The left leg of a therapy trainer is an open steel channel that holds a mains supply. Design the removable cover for its outer side.

Datum: middle of the leg's front face at the foot. Heights from it are taken along the leaning leg, so at the rear flange's holes the foot lies some 40 mm below it. The front and rear flanges are 3 mm thick and end 37 mm outward. The leg is 212 mm deep at the foot and loses 0.043 mm for each mm of height. It runs from the foot, 43 mm above the floor, to a plate at 597 mm, leaning forward 10.5° and turned 8° about its own length, front outward. Foot and plate are level. Above that level sits a cap, whose inner face is 55.5 mm outward.

The rear flange has M4 clearance holes 27 mm outward, at -8, 260 and 450 mm up. A strap bezel, 48 mm wide and 14 high, fills the foot of the front flange and stands 2 mm out behind it. An earth lead with an M4 eye arrives at the rear, 27 mm outward and 305 up.

It sees knocks and disinfectant, no working load. 300 a year.

A cover over mains must be metal with its own earth, or stout insulation. I take 2 mm 5052 sheet, which folds at a 2 mm radius without cracking and needs no tool.

Four bends make an outer panel, two slanted sides and two lips. The lips reach 20 mm behind the frame's flanges, so no loose edge faces outward. The front lip has 0.3 mm of play and is simply tucked in. Only the rear lip is screwed, through the three holes in the flange. It carries clinch nuts in 5.4 mm holes, because nobody can hold a nut inside a closed leg.

A 4 mm hole takes a self-clinching earth stud. The front lip is cut back by 8 mm, up to a height of 15, to clear the strap's bezel. Gaps of 1.2 mm over the foot and 1.5 under the top level let the cover go on without scraping the paint.

The model, in build123d:

```python
"""Left leg cover."""

import math
from build123d import *

LEG_FOOT = (289, 29, 43)  # middle of the front face, on the foot
RAKE, TOE = 10.5, 8
LEG_HALF, LEG_CHAMFER = 55, 18
LEG_DEEP, LEG_TAPER = 212, 0.043  # depth at the foot, and its loss for each mm of height
LEG_TOP = 597
LEG_T, COVER_T, COVER_LIP = 3, 2, 20
COVER_SCREW_U, COVER_SCREWS = 27, (-8, 260, 450)
OUTLET = (48, 14)  # notch in the front flange, where the strap leaves
COVER_STUD_AT = (27, 305)
BELOW = (Align.CENTER, Align.CENTER, Align.MAX)


def tan(angle):
    return math.tan(math.radians(angle))


def spot(place, *point):
    """Where a point of a placed frame lies."""
    return (place * Pos(*point)).position


def way(place, *direction):
    """Where a direction of a placed frame points."""
    return spot(place, *direction) - place.position


def facing(origin, x, z):
    return Plane(origin, x_dir=x, z_dir=z).location


LEG_AT = {s: Pos(s * LEG_FOOT[0], *LEG_FOOT[1:]) * Rot(RAKE, 0, 0) * Rot(0, 0, s * TOE) for s in (1, -1)}
LEG_FLAT = LEG_HALF - LEG_CHAMFER


def front_face():
    """The leg's front face: x across, y up the leg, z toward the patient."""
    return facing((0, 0, 0), (1, 0, 0), (0, -1, 0))


def rear_face():
    """The leg's rear face, seen from behind: y up the leg, z rearward."""
    return facing((0, LEG_DEEP, 0), (-1, 0, 0), (0, 1, LEG_TAPER))


def leg_point(u, v, z, rear=False):
    """The point of the right leg at height z, in the leg's frame; with rear, v counts forward from the rear face."""
    start, step = (Vector(u, LEG_DEEP - v, 0), Vector(0, -LEG_TAPER, 1)) if rear else (Vector(u, v, 0), Vector(0, 0, 1))
    return start + step * ((z - spot(LEG_AT[1], start).Z) / way(LEG_AT[1], step).Z)


def sided(point, side):
    return Vector(side * point.X, point.Y, point.Z)


def drill(face, points, d, depth):
    """Holes into a face, against its normal."""
    with Locations(face), Locations(*points):
        Cylinder(d / 2, depth, align=BELOW, mode=Mode.SUBTRACT)


def folded(rails, t, r):
    """Sheet that is folded along rails, each two points on the sharp corner of one side; the metal lies on the side of (rail x next panel)."""
    rails = [(Vector(a), Vector(b)) for a, b in rails]
    normals = [(b - a).cross(c - a).normalized() for (a, b), (c, _) in zip(rails, rails[1:])]
    starts, ends, solids = [rails[0]], [], []
    for (a, b), before, after in zip(rails[1:], normals, normals[1:]):
        along, angle = (b - a).normalized(), before.get_angle(after)
        inward = before.cross(after).dot(along) > 0
        reach = (r + t if inward else -r) if angle > 0.01 else 0
        back, on = (n.cross(along) * abs(reach) * tan(angle / 2) for n in (before, after))
        ends.append((a - back, b - back))
        starts.append((a + on, b + on))
        if reach:
            edge = Face(Wire.make_polygon([a - back, b - back, b - back + before * t, a - back + before * t]))
            solids.append(Solid.revolve(edge, angle, Axis(a - back + before * reach, along if inward else -along)))
    for (a, b), (c, d), n in zip(starts, ends + rails[-1:], normals):
        solids.append(Solid.extrude(Face(Wire.make_polygon([a, b, d, c])), n * t))
    add(solids[0].fuse(*solids[1:], tol=1e-4))


def mirrored(part, plane=Plane.YZ):
    with BuildPart() as other:
        add(part.mirror(plane))
    return other.part


def leg_rails(corners, gaps, top, side):
    """The leg's folds, each from its gap over the foot up to top."""
    return [[sided(leg_point(u, v, z, rear), side) for z in (LEG_FOOT[2] + gap, top)[::-side]] for (u, v, rear), gap in zip(corners, gaps)]


def leg_cover():
    front, rear = LEG_T + 0.3, LEG_T  # the lips lie inside the frame's flanges
    corners = [(LEG_FLAT - COVER_LIP, rear, True), (LEG_FLAT + rear + 0.5, rear, True), (LEG_HALF, LEG_CHAMFER, True), (LEG_HALF, LEG_CHAMFER, False), (LEG_FLAT + front, front, False), (LEG_FLAT - COVER_LIP, front, False)]
    with BuildPart() as cover:
        folded(leg_rails(corners, [1.2] * 6, LEG_TOP - 1.5, 1), COVER_T, 2)
        drill(rear_face() * Pos(0, 0, -2), [(-COVER_SCREW_U, w) for w in COVER_SCREWS], 5.4, 4)  # clinch nuts
        with Locations(front_face()):
            Box(OUTLET[0] + 2, 2 * OUTLET[1] + 2, 6, align=BELOW, mode=Mode.SUBTRACT)  # clears the strap's bezel
    return cover.part


with BuildPart() as cover:
    add(mirrored(leg_cover()))
    drill(rear_face(), [COVER_STUD_AT], 4, 6)  # its own earth stud

result = cover.part
```
